- Guides the cable chain that follows a router's gantry, along the bed's right side.
- Datum: x from the bed's centre, y from its rear end, z from the floor.
- Chain: 77 mm wide over its pins, 45 mm high, centred at x 1,017. Its fixed end takes two M4 screws, 38 mm apart, at y 1,959. With the gantry at the rear, it lies flat back to y 45.
- The bed's feet reach out to x 970.
- Supports, tops at z 118: y 140–360, 610–670 and 2,010–2,070. Each has two M4 threads, 50 mm apart, at y 250, 640 and 2,040.
- A cable mount (M4) sits at y 2,005.
- At y 2,290 an end plate holds the cables' conduit. A removable lid covers the cables from y 1,890, with M4 side screws at y 2,090 and 2,230, z 138.
- Chain and cables weigh about 5 kg.
- Fine dust; 150 a year.

The chain needs a smooth floor and two low walls, which one folded sheet gives. The trough is a U of 4 mm DC01, 92 mm wide, 35 mm high and 2,285 mm long. It is laser-cut, folded, countersunk and tapped, then welded to its end plate and powder coated.

- **84 mm inside:** the chain has 3.5 mm of play a side, and the outside stays 1 mm clear of the feet.
- **Walls 31 mm high inside:** they guide the lower run over most of its 45 mm height.
- **From y 5:** the floor starts 40 mm behind the last point where the chain lies flat.
- **4 mm sheet:** the six screws to the supports are countersunk, so the chain does not catch on their heads. Chain, cable mount and lid screw straight into the sheet, with nearly six turns of M4.
- **Stiffness:** the longest gap between supports is 1,340 mm. Even with all 5 kg at its middle, the sag is 50 × 1,340³ / (48 × 210,000 × 66,000) = 0.2 mm.

CAD program (OpenSCAD, mm):

```openscad
// Trough.

$fn = 96;
eps = 0.01;

CLEAR = 4.5;  // clearance hole for M4
COUNTERSINK = 8.96;  // for ISO 10642 M4

SHELF_TOP = 118;
TROUGH_X = [971, 1063];
TROUGH_Y = [5, 2290];
TROUGH_Z = [SHELF_TOP, 153];
TROUGH_SHEET = 4;
TROUGH_MID = (TROUGH_X[0] + TROUGH_X[1]) / 2;
TROUGH_FLOOR = SHELF_TOP + TROUGH_SHEET;
ARM_Y = [640, 2040];
REST_Y = [140, 360];
TROUGH_HOLES = [
    for (x = [TROUGH_MID - 25, TROUGH_MID + 25],
         y = [(REST_Y[0] + REST_Y[1]) / 2, ARM_Y[0], ARM_Y[1]]) [x, y]
];
LID_HOLES_Y = [2090, 2230];
LID_HOLES_Z = 138;

Y_CHAIN_PITCH = 70;
Y_CHAIN_FIXED_Y = 1910;  // the first pin
Y_CHAIN_SCREWS = [-19, 19];
Y_CHAIN_TIE = 95;  // from the first pin to the tie that takes the strain

// A section with two rounded lower corners.
module channel(xs, zs, r) {
    hull() {
        for (x = [xs[0] + r, xs[1] - r])
            translate([x, zs[0] + r]) circle(r);
        translate([xs[0], zs[1] - 1]) square([xs[1] - xs[0], 1]);
    }
}

// The section of the bent sheet, with bends of one thickness inside.
module section() {
    t = TROUGH_SHEET;
    difference() {
        channel(TROUGH_X, TROUGH_Z, 2 * t);
        channel([TROUGH_X[0] + t, TROUGH_X[1] - t],
                [TROUGH_Z[0] + t, TROUGH_Z[1] + 1], t);
    }
}

// A hole through the floor.
module floor_hole(at, d) {
    translate([at[0], at[1], SHELF_TOP - 1])
        cylinder(h = TROUGH_SHEET + 2, d = d);
}

// For ISO 10642 M4, from above.
module countersink(at) {
    r = COUNTERSINK / 2;
    floor_hole(at, CLEAR);
    translate([at[0], at[1], TROUGH_FLOOR - r])
        cylinder(h = r + eps, r1 = 0, r2 = r + eps);
}

difference() {
    translate([0, TROUGH_Y[1], 0])
        rotate([90, 0, 0])
            linear_extrude(height = TROUGH_Y[1] - TROUGH_Y[0])
                section();

    for (p = TROUGH_HOLES) countersink(p);

    // The two screws of the chain's end link
    for (s = Y_CHAIN_SCREWS)
        floor_hole([TROUGH_MID + s, Y_CHAIN_FIXED_Y + 0.7 * Y_CHAIN_PITCH], 4);

    // The cable tie
    floor_hole([TROUGH_MID, Y_CHAIN_FIXED_Y + Y_CHAIN_TIE], 4);

    // The lid's screws, through both walls
    for (y = LID_HOLES_Y)
        translate([TROUGH_X[0] - 1, y, LID_HOLES_Z])
            rotate([0, 90, 0])
                cylinder(h = TROUGH_X[1] - TROUGH_X[0] + 2, d = 4);
}
```
